The electrical bay at the back of an incubator needs a cover, 770 mm wide and from 22 to 905 mm above the floor, that lets out up to 95 W of heat with a wall only 30 mm behind. Positions are x/z from the cabinet's middle and the floor: the cover lies on flanges along both sides and the top, with 4.2 mm screws at ±371/90, ±371/450, ±371/806, ±371/874 and 0/893, and a cooler's blower stands inside it at 0/325. A 32 mm port tube ends flush with its outer face at -262/785, a snap-in alarm terminal with a 24 x 14 mm body sits at -250/380, and a screwdriver must reach a trimmer at -199/508; fingers must be kept from live parts, and 2,000 are made a year.

Since flanges back both sides and the top, the cover can be a flat 1 mm sheet, 770 x 883 mm, with no bends. It faces the wall, so galvanised steel without paint will do.

The heat leaves through two fields of 56 slots, each with about 56 x 195 = 10,900 mm² of opening. The lower field is centred at z 300, in front of the cooler's blower; the upper one at z 700, so warm air can rise out while cool air enters below. The slots are 40 x 5 mm, too narrow for a finger. With 112 equal slots a turret press is the right machine: one stock punch makes each in a single stroke.

The port hole is 34 mm, 1 mm clear of the tube all round. The terminal snaps into a 24.2 x 14.2 mm cut-out. A 5 mm hole admits a small screwdriver to the trimmer, so it can be set with the cover on.

The model, in CadQuery:

```python
"""Rear cover."""

import cadquery as cq

HALF, DEPTH, HEIGHT = 385, 660, 905
BASE_Z = 22
SHEET = 1
HOOK_X = 371
HOOK_Z = 840
HOOK_SCREWS = 34
CLEAR = 4.5
PORT_X, PORT_Z, PORT_BORE = -262, 785, 30
BOARD = (-245, 490)
ALARM = (-250, 380)
TRIMMER = (46, -18)  # sets the high limit
SIDES = (-1, 1)


def paired(spots, about=0):
    return [(about + s * x, z) for s in SIDES for x, z in spots]


REAR_SCREWS = paired([(HOOK_X, 90), (HOOK_X, 450)]) + [(0, HEIGHT - 12)]
STRAP_SCREWS = paired([(HOOK_X, HOOK_Z + s * HOOK_SCREWS) for s in SIDES])

cover = (
    cq.Workplane("XZ", origin=(0, DEPTH, 0))
    .moveTo(0, (BASE_Z + HEIGHT) / 2)
    .rect(2 * HALF, HEIGHT - BASE_Z)
    .extrude(SHEET)
)

for z in (300, 700):
    slots = (
        cq.Workplane("XZ", origin=(0, DEPTH, z))
        .rarray(55, 14, 7, 8)
        .slot2D(40, 5)
        .extrude(SHEET)
    )
    cover = cover.cut(slots)

result = (
    cover
    .pushPoints(REAR_SCREWS + STRAP_SCREWS)
    .circle(CLEAR / 2)
    .cutBlind(SHEET)
    .pushPoints([(PORT_X, PORT_Z)])
    .circle((PORT_BORE + 4) / 2)
    .cutBlind(SHEET)
    .pushPoints([(BOARD[0] + TRIMMER[0], BOARD[1] - TRIMMER[1])])
    .circle(5 / 2)
    .cutBlind(SHEET)
    .pushPoints([ALARM])
    .rect(24.2, 14.2)
    .cutBlind(SHEET)
)
```
